Design the top of a folding welding table. The face is at least 680 x 450 mm, and clamp bars up to 25 mm wide must reach its middle. Work lying on it must be in the welding circuit.

Measure from the centre of the face, x lengthways. Two rails carry it from below, with webs at x = ±285 and M5 screws at x = ±304, y = 0 and ±168; no screw may stand above the face. The rails' holes for these screws are 8.8 mm wide, countersunk at 90° to 11.4 mm. Squaring bars are held to the rear and right sides by M6 screws, 550 and 300 mm apart. A 7.9 mm rod handle slides through the front on legs 120 mm apart. All of these sit 13 mm below the face. When the top is upright, knobs come within 24.8 mm of the face's plane.

It carries 1,275 N, at worst on a line across the middle, with no lasting bend. Expect spatter and damp. The whole table may weigh 20 kg. We build 20,000 a year.

A flat 6 mm plate of the smallest size would weigh 680 × 450 × 6 mm × 7.85 g/cm³ = 14.4 kg, too much of the 20 kg. I fold the top from 1.9 mm S355 sheet instead, 760 x 510 mm, blanked and pierced in a press.

Its 24 mm rim stays inside the 24.8 mm left by the knobs. Three slots, 28 mm wide and 552 mm long, pass the clamp bars. Their metal turns down as lips 16.5 mm deep, and the slot ends widen to 38 mm so that the lips' bends end free.

Rim and lips give about 1,190 mm³ of section modulus. The line load makes 1,275 × 570/4 = 182 Nm, so 153 MPa, well under the 355 MPa yield.

A flush M5 head is (11.2 − 5)/2 = 3.1 mm deep, more than the sheet, so each one sits in a dimple pressed 0.9 mm down, into the rail's countersink. The finish is zinc, because paint would insulate the work. But zinc burnt by the arc gives off fumes that cause metal fume fever, and a plain plated top wouldn't warn of it. So I put a label on the front rim, right of the handle, where the welder sees it and it can't insulate the work. It is printed aluminium foil, 140 x 15 mm, stuck on the rim's 19 mm flat after plating. It says that fumes from the zinc cause metal fume fever, and: weld only with good ventilation, keep the arc off the face, and grind the zinc away before tacking work to it.

The model, in FreeCAD:

```python
"""Worktop."""

import math

import FreeCAD as App
import Part
from FreeCAD import Vector

GAUGE_14 = 1.9
TOP_L = 760
TOP_W = 510
TOP_T = GAUGE_14
RIM = 24
TOP_BEND, RELIEF, SEAM = 1.5 * TOP_T, 6, 0.4  # inside radius and corner relief
RIM_HOLE_DROP = 13
SLOT_L, SLOT_W, SLOT_END_W, SLOT_YS = 552, 28, 38, (-150, 0, 150)
LIP_L, LIP_DROP = 500, 16.5  # the lips are as deep as the slot's metal gives
TOP_SCREW_X, TOP_SCREW_YS = 304, (-168, 0, 168)
SINK_D = 11.2
DIMPLE_D = 11.4
DIMPLE_H = 0.9
DIMPLE_HOLE = 6.6
CLINCH_HOLE = 8.75
LONG_FENCE_SCREWS, SHORT_FENCE_SCREWS = 550, 300
HANDLE_SPAN = 120
HANDLE_HOLE = 8.5


def centred(pitch):
    return (-pitch / 2, pitch / 2)


def block(length, width, z, radius):
    """Block from the foot of the rim up to z, with its top edges rounded."""
    box = Part.makeBox(length, width, RIM + z, Vector(-length / 2, -width / 2, -RIM))
    return box.makeFillet(radius, [e for e in box.Edges if e.CenterOfMass.z > z - 0.01])


def slot(y):
    """Outline of a clamp slot, wider along the lips."""
    a, w = LIP_L / 2, SLOT_W / 2 + 3 * t
    h = SLOT_END_W / 2
    c = SLOT_L / 2 - h
    edges = []
    for s in (1, -1):
        side = [(-c, h), (-a, h), (-a, w), (a, w), (a, h), (c, h)]
        points = [Vector(s * u, y + s * v, 0) for u, v in side]
        edges += Part.makePolygon(points).Edges
        end = Part.Arc(points[-1], Vector(s * SLOT_L / 2, y, 0), Vector(s * c, y - s * h, 0))
        edges.append(end.toShape())
    return Part.Face(Part.Wire(edges))


def folded(t, y, s, inside):
    """Section of the sheet folded down along side s of the slot at y."""
    outside = inside + t

    def point(u, z):
        return Vector(-LIP_L / 2, y + s * (SLOT_W / 2 + u), z)

    def bend(radius):
        k = radius * math.sqrt(0.5)
        return Part.Arc(
            point(outside, radius - outside),
            point(outside - k, k - outside),
            point(outside - radius, -outside),
        ).toShape()

    flat_end = 3.5 * t
    lip = Part.makePolygon(
        [point(0, -outside), point(0, -LIP_DROP), point(t, -LIP_DROP), point(t, -outside)]
    )
    flat = Part.makePolygon(
        [point(outside, -t), point(flat_end, -t), point(flat_end, 0), point(outside, 0)]
    )
    return Part.Face(Part.Wire([bend(outside)] + lip.Edges + [bend(inside)] + flat.Edges))


t = TOP_T
top = block(TOP_L, TOP_W, 0, TOP_BEND + t)
top = top.cut(block(TOP_L - 2 * t, TOP_W - 2 * t, -t, TOP_BEND))
top = top.cut([
    Part.makeBox(2 * RELIEF, 2 * RELIEF, 2 * RELIEF, Vector(x - RELIEF, y - RELIEF, -RELIEF))
    for x in centred(TOP_L) for y in centred(TOP_W)
])
top = top.cut([
    Part.makeBox(SEAM, 2 * RELIEF, 2 * RIM, Vector(x - SEAM / 2, y - RELIEF, -RIM))
    for x in centred(TOP_L - 2 * t - SEAM) for y in centred(TOP_W)
])

# Clamp slots, with a lip turned down along each side
top = top.cut([slot(y).extrude(Vector(0, 0, -t)) for y in SLOT_YS])
top = top.fuse([
    folded(t, y, s, TOP_BEND).extrude(Vector(LIP_L, 0, 0))
    for s in (-1, 1) for y in SLOT_YS
]).removeSplitter()

dimples, sinks = [], []
for x in centred(2 * TOP_SCREW_X):
    for y in TOP_SCREW_YS:
        for z, cones in ((-t, dimples), (0, sinks)):
            cones.append(Part.makeCone(
                DIMPLE_D / 2 - DIMPLE_H, DIMPLE_D / 2, DIMPLE_H, Vector(x, y, z - DIMPLE_H)
            ))
        sinks.append(Part.makeCone(0, SINK_D / 2, SINK_D / 2, Vector(x, y, -SINK_D / 2)))
        sinks.append(Part.makeCylinder(DIMPLE_HOLE / 2, RIM, Vector(x, y, -RIM)))
top = top.fuse(dimples).removeSplitter()
top = top.cut(sinks)

X, Y = Vector(1, 0, 0), Vector(0, 1, 0)
holes = []
for along, across, wall, pitch, d in (
    (X, Y, -TOP_W / 2, HANDLE_SPAN, HANDLE_HOLE),
    (X, Y, TOP_W / 2, LONG_FENCE_SCREWS, CLINCH_HOLE),
    (Y, X, TOP_L / 2, SHORT_FENCE_SCREWS, CLINCH_HOLE),
):
    for u in centred(pitch):
        start = along * u + across * (wall - 2 * t) + Vector(0, 0, -RIM_HOLE_DROP)
        holes.append(Part.makeCylinder(d / 2, 4 * t, start, across))
top = top.cut(holes)

# After plating, the zinc warning label is stuck on the front rim, from x = 90 to 230
result = top.removeSplitter()
Part.show(result)
```
